To release a wire from a spring clamp, a fitter presses this piece with a 0.4 x 2.0 mm screwdriver, at up to 40 N. Take the top corner of the terminal's face as datum, with "in" along the wire and "below" square to it, in mm. The face is 1.5 thick, with a hole 2.6 wide from 0.4 to 2.7 below, narrowing to 2.0 at its top. Behind it 5.0 of width is free above a floor, which lies 2.85 below and ends 5.4 in. A groove, 2.6 wide, slopes from the foot of the hole at the front of the face, through the face and this floor, down to 3.6 below at the floor's end. Two rails, 3.4 apart, lie 3.7 below and end in stops 11.0 in. The spring's leg begins 9.1 in and 3.1 below and slants down at 64° to the wire; 2.5 of travel must swing it aside. The spring's loop hangs down to 1.8 below, 5.7 in, and must not be touched. The leg pushes the piece back, and it must not fall out. 2,500,000 are needed a year.

Glass-filled PBT keeps its size in damp air, so the piece goes on sliding in a narrow channel. At 2.5 million a year it is injection moulded in a multi-cavity tool.

The head is 2.4 mm wide and stands 0.2 mm proud. Its groove narrows from 0.9 to 0.5 mm and so guides the blade in. Behind the face the body widens to 4.7 mm, which cannot pass the 2.6 mm hole.

The nose is 4.2 mm wide and rides 0.4 mm on each rail. Its heel is 8.5 mm in and meets the stops after 2.5 mm. The stops have the same small overlap, so the 40 N has to be proved on samples. The back dips to 2.05 mm below the datum to pass under the loop. The tip is rounded by 0.3 mm so that it slides down the leg and does not dig in.

CAD program (CadQuery, mm):

```python
"""Pusher."""

from math import atan2, cos, degrees, radians, sin, sqrt, tan
import cadquery as cq

DRAFT = 0.6
PLAY = 0.2


def polar(centre, radius, angle):
    return centre[0] + radius * cos(radians(angle)), centre[1] + radius * sin(radians(angle))


def on_line(a, b, x):
    """The point at x on the line through a and b."""
    return x, a[1] + (b[1] - a[1]) * (x - a[0]) / (b[0] - a[0])


CHANNEL_LOW, CHANNEL_HIGH, SHOULDER, STROKE = -2.7, -0.4, 1.5, 2.5
RAIL_V = -3.7
SLIDE_V = -2.85
SLIDE_END = 5.4
HEAD = [(2.4, -1), (1.8, CHANNEL_HIGH)]  # the pusher's stepped head: width of each step, and z of the hole's roof over it
PUSHER_W, NOSE_W, PUSHER_HEEL, PROUD, TIP_R = 4.7, 4.2, 8.5, 0.2, 0.3
LOOP = (5.7, 0.15)
LOOP_R = 1.8
KNEE_R = 1.45
SPRING_T = 0.32
NECK_ANGLE = 12
LEG_ANGLE = 64
NECK = 3
KNEE = polar(polar(LOOP, LOOP_R + KNEE_R, 270 - NECK_ANGLE), NECK, -NECK_ANGLE)
LEG_TOP = polar(KNEE, KNEE_R - SPRING_T / 2, 90 - LEG_ANGLE)
TIP_START = polar(LEG_TOP, -TIP_R, 90 - LEG_ANGLE)  # the pusher's round tip rests on the leg
PUSHER_TIP = polar(TIP_START, (TIP_START[1] - RAIL_V - 0.1 - TIP_R) / sin(radians(LEG_ANGLE)), -LEG_ANGLE)


def drafted(outline, width):
    """A side view extruded from y = 0 to both sides, narrowing as it goes."""
    return outline.extrude(width / 2, both=True, taper=DRAFT)


low, high, middle = CHANNEL_LOW + 0.1, CHANNEL_HIGH - 0.1, (CHANNEL_LOW + CHANNEL_HIGH) / 2
under = [(0.8, low), (SHOULDER, SLIDE_V + 0.05), (SLIDE_END - STROKE + 0.1, SLIDE_V + 0.05), (6, RAIL_V + 0.1)]
tip = [polar(PUSHER_TIP, TIP_R, angle) for angle in (-90, 60)]
back = [(7.6, -2.6), (5.5, -2.05), (1.7, -2.05), (0.9, high)]  # passes under the spring's loop

# the hollow bend between the back and the head
BEND_R = 1.5
lean = degrees(atan2(back[3][1] - back[2][1], back[2][0] - back[3][0]))
reach = BEND_R * tan(radians(lean / 2))
bend_start = (back[2][0] + reach, back[2][1])
bend_end = polar(back[2], reach, 180 - lean)


def nape(z):
    """The point at height z on the slope behind the head."""
    return back[3][0] + (back[2][0] - back[3][0]) * (z - high) / (back[2][1] - high), z


# head, lower step
width, top = HEAD[0]
pusher = drafted(
    cq.Workplane("XZ")
    .moveTo(4, low)
    .lineTo(4, back[2][1])
    .lineTo(*bend_start)
    .tangentArcPoint(bend_end, relative=False)
    .lineTo(*nape(top - 0.1))
    .lineTo(-PROUD, top - 0.1)
    .lineTo(-PROUD, low + 0.2)
    .tangentArcPoint((-PROUD + 0.2, low), relative=False)
    .close(),
    width,
)

# head, upper step
step = top - 0.2
width, top = HEAD[1]
pusher = pusher.union(
    drafted(
        cq.Workplane("XZ")
        .moveTo(-PROUD, step)
        .lineTo(*nape(step))
        .lineTo(*back[3])
        .lineTo(-PROUD + 0.2, top - 0.1)
        .tangentArcPoint((-PROUD, top - 0.1 - 0.2), relative=False)
        .close(),
        width,
    )
)

# sole
width = HEAD[0][0]
sole = [on_line(under[0], under[1], 0.45), under[1], (3.6, under[2][1]), (3.6, -2.3), (0.45, -2.3)]
pusher = pusher.union(drafted(cq.Workplane("XZ").polyline(sole).close(), width))

# tail, which ends inside the round tip
tail = [
    on_line(under[2], under[3], 2.625),
    under[3],
    (8.7, under[3][1]),
    on_line(tip[1], back[0], tip[1][0] - 0.065),
    back[0],
    back[1],
    (2.8, back[1][1]),
]
pusher = pusher.union(drafted(cq.Workplane("XZ").polyline(tail).close(), width))
pusher = pusher.union(
    drafted(
        cq.Workplane("XZ")
        .moveTo(8, tip[0][1])
        .lineTo(*tip[0])
        .threePointArc(polar(PUSHER_TIP, TIP_R, 15), polar(PUSHER_TIP, TIP_R, 120))
        .close(),
        width,
    )
)

# shoulders that guide it and stop it both ways
start, end = SHOULDER + 0.05, 6
bend_z = back[2][1] + BEND_R - sqrt(BEND_R**2 - (bend_start[0] - start) ** 2)
pusher = pusher.union(
    drafted(
        cq.Workplane("XZ")
        .moveTo(start, SLIDE_V + 0.05)
        .lineTo(end, SLIDE_V + 0.05)
        .lineTo(*on_line(back[0], back[1], end))
        .lineTo(*back[1])
        .lineTo(*bend_start)
        .tangentArcPoint((start, bend_z), relative=False)
        .close(),
        PUSHER_W,
    )
)
start, end = SLIDE_END + PLAY, PUSHER_HEEL
nose = [
    on_line(under[2], under[3], start),
    under[3],
    (end, under[3][1]),
    on_line(tip[1], back[0], end),
    back[0],
    on_line(back[0], back[1], start),
]
pusher = pusher.union(drafted(cq.Workplane("XZ").polyline(nose).close(), NOSE_W))

# for a 0.4 x 2 blade; the groove widens outwards
groove = [(-1.2, middle + 0.85), (0.3, middle + 0.25), (0.3, middle - 0.25), (-1.2, middle - 0.85)]
GROOVE_Y = 2
cutter = (
    cq.Workplane("XZ", origin=(0, GROOVE_Y, 0))
    .polyline(groove)
    .close()
    .offset2D(GROOVE_Y * tan(radians(DRAFT)), "intersection")
    .extrude(GROOVE_Y, taper=DRAFT)
)
pusher = pusher.cut(cutter.mirror("XZ", union=True))

result = pusher
```
